Shoes on a bedroom valet stand rest across two parallel low rails, and this is one of them. It spans two upright faces 394 mm apart and is glued at each end into a blind mortise 8 mm wide, 20 mm high and 19 mm deep, with relieved corners, centred 21 mm above the floor. It must stay clear of the floor, carry a 20 N pair of shoes even if they rest on it alone, and hold the two faces square to each other; 4,000 are needed a year.

Twenty newtons at mid-span is only 20 x 394 / 4 = 2 Nm, about 1 MPa in a 15 x 30 mm bar. The section is therefore chosen for its joint: on edge, 30 mm gives a shoulder all round a tall tenon, and that shoulder keeps the base square.

I mould it in beech, with the top rounded to 7 mm so that soles meet no hard edge, the lower edges eased by 1.5 mm, and a fine groove along each face. The underside then lies 6 mm above the floor.

Each tenon is 7.8 x 19.8 mm and 18 mm long, which leaves 0.2 mm of play for glue and 1 mm at the end, so the shoulders close first. It is centred in the section, so a saw disc can cut its cheeks from above and below with the rail lying flat; a second pass with the rail on edge cuts the 5.1 mm shoulders over and under it. A 1 mm chamfer leads it in. The overall length is 430 mm.

The model, in FreeCAD:

```python
"""Shoe rail. z = 0 lies on its underside, 6 mm above the floor."""

import FreeCAD as App
import Part
from FreeCAD import Vector

POST_CENTRES = 424
POST_X = POST_CENTRES / 2
EASE = 1.5  # radius of eased edges
PLAY = 0.2  # of each tenon in its mortise
LEAD_IN = 1  # chamfer on each tenon's end
FOOT_T = 30
RAIL_T, RAIL_H, RAIL_TOP_R, QUIRK_Z, QUIRK_R = 15, 30, 7, 9, 0.8
TENON_T = 8
TENON_H = 20
TENON_L = 18
SHOULDER_X = POST_X - FOOT_T / 2

# Round-topped with a quirk low on each face
quirks = [
    Part.makeCylinder(
        QUIRK_R, 2 * SHOULDER_X, Vector(-SHOULDER_X, y, QUIRK_Z), Vector(1, 0, 0)
    )
    for y in (-RAIL_T / 2, RAIL_T / 2)
]
rail = Part.makeBox(
    2 * SHOULDER_X, RAIL_T, RAIL_H, Vector(-SHOULDER_X, -RAIL_T / 2, 0)
)
bottom_edges = [
    e for e in rail.Edges
    if e.BoundBox.XLength > SHOULDER_X and e.CenterOfMass.z < RAIL_H / 2
]
rail = rail.makeFillet(EASE, bottom_edges)
top_edges = [
    e for e in rail.Edges
    if e.BoundBox.XLength > SHOULDER_X and e.CenterOfMass.z > RAIL_H - 0.01
]
rail = rail.makeFillet(RAIL_TOP_R, top_edges)
rail = rail.cut(quirks)

tenon_x = SHOULDER_X + TENON_L
tenon_t = TENON_T - PLAY
tenon_h = TENON_H - PLAY
tenons = Part.makeBox(
    2 * tenon_x,
    tenon_t,
    tenon_h,
    Vector(-tenon_x, -tenon_t / 2, (RAIL_H - tenon_h) / 2),
)
end_edges = [e for e in tenons.Edges if abs(e.CenterOfMass.x) > SHOULDER_X]
tenons = tenons.makeChamfer(LEAD_IN, end_edges)

result = rail.fuse(tenons).removeSplitter()
Part.show(result)
```
